This is the left half of a toy dinosaur's lower jaw. The right half meets it on the middle plane. Take the hinge axis, which runs across the head, as the datum.

The jaw swings 26 degrees. It straddles the head, whose cheeks stand 12.5 mm either side of the middle, and the left one has a hole of about 5.8 mm on the hinge axis. Each cheek also has a slot, 12 by 6.8 mm, centred 7.5 mm above and 2.5 mm behind that axis, through which the jaw reaches its link. The slot's length slopes down to the rear at 18.5 degrees. A link opens the jaw: its eye is 2 mm thick with a 3.45 mm bore, lies on the middle plane, and joins 8.1 mm above the hinge. The mouth line slopes down to the front at about 9 degrees, and carries a tongue and a row of teeth.

The chin should lie about 70 mm ahead of the hinge. A child may press on it with 10 N, which puts 85 N into the link. Make 200,000 a year, as light as you can.

Weight at the chin loads the nod, so the jaw is a hollow shell of 1.5 mm ABS, injection moulded with its scales.

At the back it is open between two lobes, which pass the cheeks with 0.4 mm of room. The boss for the hinge screw runs through the cheek's hole and serves as the pivot, so no separate pin is needed. A second screw boss sits near the chin. Both have spigots that line the halves up.

The link turns on a 3.2 mm pin moulded to this half. The pin's end enters a post in the right half, so it is held at both ends. Under 85 N it is in double shear: 42 N on 8 mm² is about 5 MPa. The posts leave 0.2 mm each side of the eye.

The post that carries the pin stands about 23 mm out from the shell. Alone, and 5.1 mm thick at its root, it would be too weak: 42 N x 23 mm on 13 mm³ is about 75 MPa, and ABS yields near 40 MPa. So the post is 5.8 mm thick where it passes the cheek, which leaves it 0.3 mm in the slot, and a 1 mm rib, 16 mm long fore and aft, stiffens it from the shell to 13 mm from the middle plane. At the rib's edge, 42 N x 12 mm on 19 mm³ is about 26 MPa. The worst place is the pin, whose end bears about 2.5 mm from the middle plane: 42 N x 2.5 mm on 3.2 mm³ is about 33 MPa, still below yield. The right half's designer is asked for the same rib, 1 mm by 16 mm and to the same level, on that half's post.

Inside corners are rounded by 0.75 mm where the top wall meets the skin, since the child's push bends the shell there.

CAD program (FreeCAD, mm):

```python
"""Jaw left. X runs towards the tail, Y up, and Z to the animal's left from the middle plane. The hinge axis lies at X -157, Y 205."""

import math
import FreeCAD as App
import Part
from FreeCAD import Vector

HEAD_WALL = 1.5
SKIN_DRAFT = 3
DRAFT = 1
PIN_DRAFT = 0.6
JAW = dict(
    rows=[(-217, 207, -215, 172.5, 13.5, 3, 2.6), (-205, 211, -203, 173, 17, 3, 2.6), (-190, 215, -187, 176, 20.5, 3, 2.6),
          (-178, 219, -174, 177, 24.5, 3, 2.7), (-167, 220.5, -165, 179, 28, 3.2, 2.8), (-157, 221, -157, 183, 29, 3.2, 2.8)],
    start=11, end=15.5,
    folds=[(-157, 205, 8, -170, 30, 0.6), (-157, 205, 13, -160, 0, 0.6)],
    pitch=4.5, across=39, scales=0.4, creases=[(-1, 6, 0.25)], seamless=True)


def running(lengths):
    """The running totals of these lengths, from 0."""
    totals = [0]
    for length in lengths:
        totals.append(totals[-1] + length)
    return totals


def bisect(marks, s):
    """How many of the rising marks are not past s."""
    return sum(mark <= s for mark in marks)


def between(rows):
    """A smooth curve through the rows that never overshoots them: gives the row at a distance, and the rows' distances."""
    steps = [(math.dist(a[:2], b[:2]) + math.dist(a[2:4], b[2:4])) / 2 for a, b in zip(rows, rows[1:])]
    marks = running(steps)
    rates = [[(q - p) / h for p, q in zip(a, b)] for a, b, h in zip(rows, rows[1:], steps)]
    slopes = [rates[0], *([2 * p * q / (p + q) if p * q > 0 else 0 for p, q in zip(a, b)] for a, b in zip(rates, rates[1:])), rates[-1]]

    def row(s):
        if not 0 < s < marks[-1]:
            k = 0 if s <= 0 else -1
            run = [(rates[k][i] + rates[k][i + 2]) / 2 * (s - marks[k]) for i in (0, 1)]
            return [*(p + d for p, d in zip(rows[k], run * 2)), *rows[k][4:]]
        k = bisect(marks, s) - 1
        t, h = (s - marks[k]) / steps[k], steps[k]
        return [(1 + 2 * t) * (1 - t) ** 2 * a + t * (1 - t) ** 2 * h * p + t * t * (3 - 2 * t) * b + t * t * (t - 1) * h * q
                for a, b, p, q in zip(rows[k], rows[k + 1], slopes[k], slopes[k + 1])]

    return row, marks


def evenly(values, lengths, count):
    """count + 1 values at equal steps of length."""
    run = running(lengths)
    out = []
    for k in range(count + 1):
        s = run[-1] * k / count
        i = min(bisect(run, s), len(lengths)) - 1
        out.append(values[i] + (values[i + 1] - values[i]) * (s - run[i]) / lengths[i])
    return out


def relief(form, x, y):
    """How far the skin is lifted at a point of the side view."""
    lift = 0
    for cx, cy, radius, first, last, depth in form["folds"]:
        along = (math.degrees(math.atan2(y - cy, x - cx)) - first) % 360 / (last - first)
        if along < 1:
            lift -= depth * math.sin(math.pi * along) ** 0.5 * math.exp(-((math.hypot(x - cx, y - cy) - radius) / 1.6) ** 2)
    return lift


def sections(form, wall=0.0, sink=0.0):
    """The control points of each section of a half body, three to a band of scales. With wall: of the smooth room inside it."""
    row, marks = between(form["rows"])
    start, end = form["start"], form["end"]
    first, last = wall - start, marks[-1] + end - wall
    domes = [max(d - wall, 1) for d in (start, end)]
    pitch, across = (1.6 * form["pitch"], min(form["across"], 18)) if wall else (form["pitch"], form["across"])

    def closing(s):
        """What is left of the section where a dome closes the end."""
        deep = max(1 - (s - first) / domes[0], 1 - (last - s) / domes[1], 0)
        return math.sqrt(1 - (deep * 0.985) ** 2)

    fine = [first + (last - first) * (1 - math.cos(math.pi * k / 400)) / 2 for k in range(401)]
    lengths = [math.hypot(b - a, (closing(b) - closing(a)) * math.dist(row(a)[:2], row(a)[2:4]) / 2) for a, b in zip(fine, fine[1:])]
    places = evenly(fine, lengths, 3 * max(round(sum(lengths) / pitch), 3))
    out = []
    for k, s in enumerate(places):
        x0, y0, x1, y1, wide, *fullness = row(s)
        chord, before, after = math.hypot(x1 - x0, y1 - y0), row(s - 2), row(s + 2)
        ux, uy = (x1 - x0) / chord, (y1 - y0) / chord
        runs = [(after[i] - before[i], after[i + 1] - before[i + 1]) for i in (0, 2)]
        inset = [wall * min(math.hypot(*r) / max(abs(r[0] * uy - r[1] * ux), 0.01), 1.8) for r in runs]
        number = bisect(marks, s) - 1
        depth = 0 if wall else closing(s) ** 4 * sum(d for a, b, d in form["creases"] if a <= number < b)
        crease = depth if k % 3 == 0 and 0 < k < len(places) - 1 else 0
        middle = (chord + inset[0] - inset[1]) / 2
        half = ((chord - sum(inset)) / 2 - crease) * closing(s)
        high = (wide - wall * math.hypot(1, (after[4] - before[4]) / 4) - crease) * closing(s) + sink
        lean = math.tan(math.radians(SKIN_DRAFT)) * high / half
        onward = math.copysign(1, runs[0][1] * ux - runs[0][0] * uy)
        tilt = onward * math.tan(math.radians(DRAFT)) * (1 - 2 * (s - first) / (last - first))  # draft for the two end faces

        def point(t):
            power = 2 / fullness[t > math.pi / 2]
            rise = abs(math.sin(t)) ** power
            return complex(middle - half * math.copysign(abs(math.cos(t)) ** power, math.cos(t)) * (1 - lean * rise), rise * high)

        arch = [point(math.pi * (1 - math.cos(math.pi * i / 120)) / 2) for i in range(121)]
        points = []
        for i, p in enumerate(evenly(arch, [abs(b - a) for a, b in zip(arch, arch[1:])], across)):
            x, y, rise = x0 + ux * p.real, y0 + uy * p.real, min(p.imag / high * 1.6, 1)
            groove = form["scales"] if depth and k % 3 and (i + k // 3 * 2 + k // 12) % 3 == 0 else 0
            lift = 0 if wall else relief(form, x, y)
            z = p.imag - sink + (lift - groove) * rise * rise * (3 - 2 * rise) * closing(s)
            points.append((x - uy * tilt * z, y + ux * tilt * z, z))
        out.append(points)
    return out


def closed_solid(faces):
    """The solid that these faces enclose."""
    skin = Part.makeCompound(faces)
    skin.sewShape(1e-5)
    return Part.Solid(skin.Shells[0])


def spline(points):
    """A cubic curve with these control points."""
    count = len(points)
    curve = Part.BSplineCurve()
    curve.buildFromPolesMultsKnots(points, [4, *[1] * (count - 4), 4], list(range(count - 2)), False, 3)
    return curve.toShape()


def body(form, wall=0.0):
    """Half a sculpted body on +Z, lofted band by band; it reaches a little below its parting. With wall: the room inside it."""
    grid = [[Vector(*p) for p in points] for points in sections(form, wall, 0.9 if wall else 0.4)]
    arches = [spline(points) for points in grid]
    faces, rims, band = [], ([], []), len(grid) - 1 if wall and form["seamless"] else 3
    for k in range(0, len(grid) - 1, band):
        loft = Part.makeLoft([Part.Wire([arch]) for arch in arches[k:k + band + 1]], False, False, False, 8)
        faces.append(loft.Faces[0])
        for rim, i in zip(rims, (0, -1)):
            middle = (grid[k + band // 2][i] + grid[k + band // 2 + 1][i]) * 0.5
            rim.append(min(faces[-1].Edges, key=lambda edge: (edge.CenterOfMass - middle).Length))
    chords = [Part.LineSegment(points[0], points[-1]).toShape() for points in (grid[0], grid[-1])]
    faces += [Part.Face(Part.Wire([arch, chord])) for arch, chord in zip((arches[0], arches[-1]), chords)]
    faces.append(Part.Face(Part.Wire([chords[0], *rims[1], chords[1], *rims[0][::-1]])))
    return closed_solid(faces)


def skin_height(form, at):
    """The half width of a body at a point of the side view."""
    return min((p for points in sections(form) for p in points), key=lambda p: math.dist(p[:2], at))[2]


FAR = 70


def polar(at, radius, degrees):
    return at[0] + radius * math.cos(math.radians(degrees)), at[1] + radius * math.sin(math.radians(degrees))


def grown(corners, by):
    """Corners (x, y) or (x, y, radius), counter-clockwise, with each side moved outward."""
    out = []
    for a, b, c in zip([corners[-1], *corners], corners, [*corners[1:], corners[0]]):
        p, q = (Vector(v[0] - u[0], v[1] - u[1], 0).normalize() for u, v in ((a, b), (b, c)))
        shift = Vector(p.y + q.y, -p.x - q.x, 0) * (by / (1 + p.dot(q)))
        radius = b[2] + by * math.copysign(1, p.cross(q).z) if len(b) > 2 and b[2] else 0
        out.append((b[0] + shift.x, b[1] + shift.y, radius))
    return out


def rounded(corners, radius):
    """With this radius at each corner that is sharp."""
    return [(x, y, r or radius) for x, y, r in corners]


def outline(corners, z=0.0):
    """The lines of a closed outline in their order, with arcs at the corners that have a radius."""
    turns = []
    for a, b, c in zip([corners[-1], *corners], corners, [*corners[1:], corners[0]]):
        at = Vector(b[0], b[1], z)
        p, q = ((Vector(v[0], v[1], z) - at).normalize() for v in (a, c))
        radius, half = b[2] if len(b) > 2 else 0, math.acos(p.dot(q)) / 2
        leg, rise = radius / math.tan(half), radius / math.sin(half) - radius
        turns.append((at + p * leg, at + (p + q).normalize() * rise, at + q * leg) if radius > 0 else (at,))
    edges = []
    for turn, following in zip(turns, [*turns[1:], turns[0]]):
        edges += [Part.Arc(*turn).toShape()] if len(turn) > 1 else []
        edges.append(Part.LineSegment(turn[-1], following[0]).toShape())
    return edges


def slab(corners, z0, z1, draft=DRAFT):
    """A prism with this outline at z0, which widens towards z1 by its draft (negative: narrows)."""
    near = outline(corners, z0)
    far = outline(grown(corners, abs(z1 - z0) * math.tan(math.radians(draft))), z1)
    faces = [Part.Face(Part.Wire(near)), Part.Face(Part.Wire(far))]
    for a, b in zip(near, far):
        a0, a1 = a.Vertexes[0].Point, a.Vertexes[-1].Point
        b0, b1 = b.Vertexes[0].Point, b.Vertexes[-1].Point
        if isinstance(a.Curve, Part.Circle):
            side = Part.LineSegment(a0, b0).toShape()
            faces.append(side.revolve(a.Curve.Center, a.Curve.Axis, math.degrees(a.LastParameter - a.FirstParameter)))
        else:
            faces.append(Part.Face(Part.makePolygon([a0, a1, b1, b0, a0])))
    return closed_solid(faces)


def blend(part, feature, radius, past=-0.3):
    """Takes a wall or rib out of a room, and rounds the inside corner at its root, past that level."""
    before = Part.makeCompound(part.Edges + feature.Edges)
    part = part.cut(feature)
    root = []
    for edge in part.Edges:
        middle = edge.valueAt(edge.getParameterByLength(edge.Length / 2))
        if middle.z > past and before.distToShape(Part.Vertex(middle))[0] > 0.001:
            root.append(edge)
    return part.makeFillet(radius, root)


def turned(at, *profile):
    """A round feature along Z from its (diameter, z) corners."""
    points = [Vector(d / 2, 0, z) for d, z in profile]
    face = Part.Face(Part.makePolygon([*points, points[0]]))
    return face.revolve(Vector(0, 0, 0), Vector(0, 0, 1), 360).translated(Vector(at[0], at[1], 0))


def wider(d, length, draft=PIN_DRAFT):
    return d + 2 * abs(length) * math.tan(math.radians(draft))


def peg(at, d, z0, z1, draft=PIN_DRAFT):
    """A pin or hole of diameter d at z0, which widens towards z1 by its draft (negative: narrows)."""
    return turned(at, (0, z0), (d, z0), (wider(d, z1 - z0, draft), z1), (0, z1))


def below(z=0.0):
    return Part.makeBox(900, 900, 200, Vector(-450, -350, z - 200))


PILOT_D = 2.1
BOSS_D = 5.2
SPIGOT = 1.2


def pilot_boss(at, z0, depth, top=FAR):
    return turned(at, (PILOT_D, z0), (BOSS_D, z0), (wider(BOSS_D, top - z0), top), (0, top), (0, z0 + depth), (wider(PILOT_D, depth, -PIN_DRAFT), z0 + depth))


def spigot(at, z=0.0):
    return turned(at, (PILOT_D + 0.3, z - SPIGOT), (BOSS_D - 0.6, z - SPIGOT), (BOSS_D - 0.04, z - SPIGOT + 0.3), (BOSS_D, z + 0.6), (PILOT_D, z + 0.6), (PILOT_D, z - SPIGOT + 0.3))


def screwed(form, places):
    """The bosses and the spigots of the half that takes the screws' threads."""
    depths = [min(skin_height(form, at) - 1.4, 15) + 2 for at in places]
    return [pilot_boss(at, -2, depth) for at, depth in zip(places, depths)], [spigot(at) for at in places]


JAW_HINGE = (-157, 205)
JAW_PIN = polar(JAW_HINGE, 8.1, 85)
LINK_THICK = 2
PLAY = 0.2
LINK_PIN_D, LINK_POST_D = 3.2, 6


def link_post(at, top=FAR, reach=2.5):
    """The left one of the two posts between which the jaw link's eye turns, and the pin that it carries."""
    end = LINK_THICK / 2 + PLAY
    return peg(at, LINK_POST_D - 0.4, end, top), peg(at, LINK_PIN_D + 0.03, end + 0.5, -end - reach, -PIN_DRAFT)


JAW_SCREWS = [JAW_HINGE, (-211, 181)]
LOWER_LIP = [(-250, 187.7), (-179, 198.5)]
JAW_TOP = [*LOWER_LIP, (-168.5, 217, 10), (-155, 224), (-155, 240), (-250, 240)]
JAW_FORK = [(-176.5, 192), (-162, 189), (-150, 170), (-130, 170), (-130, 230), (-176.5, 230)]
CHEEK = 12.5  # the half width of the head between the jaw's lobes


def jaw_skin():
    skin = body(JAW).cut(slab(JAW_TOP, -3, FAR, PIN_DRAFT))
    room = blend(body(JAW, HEAD_WALL), slab(rounded(grown(JAW_TOP, HEAD_WALL), HEAD_WALL), -3, FAR, PIN_DRAFT), HEAD_WALL / 2)
    room = room.fuse(slab(JAW_FORK, CHEEK + 0.4, -2, SKIN_DRAFT))
    return skin, room


outer, room = jaw_skin()
bosses, spigots = screwed(JAW, JAW_SCREWS)
post, pin = link_post(JAW_PIN)
# a rib along X stiffens the post, from the shell to just short of the cheek
x, y = JAW_PIN
stiffener = slab([(x - 8, y - 0.5), (x + 8, y - 0.5), (x + 8, y + 0.5), (x - 8, y + 0.5)], CHEEK + 0.5, FAR, PIN_DRAFT)
for feature in [*bosses, post, stiffener]:
    room = room.cut(feature)

piece = outer.cut(room).cut(below())
result = piece.multiFuse([*spigots, pin]).removeSplitter()
Part.show(result)
```
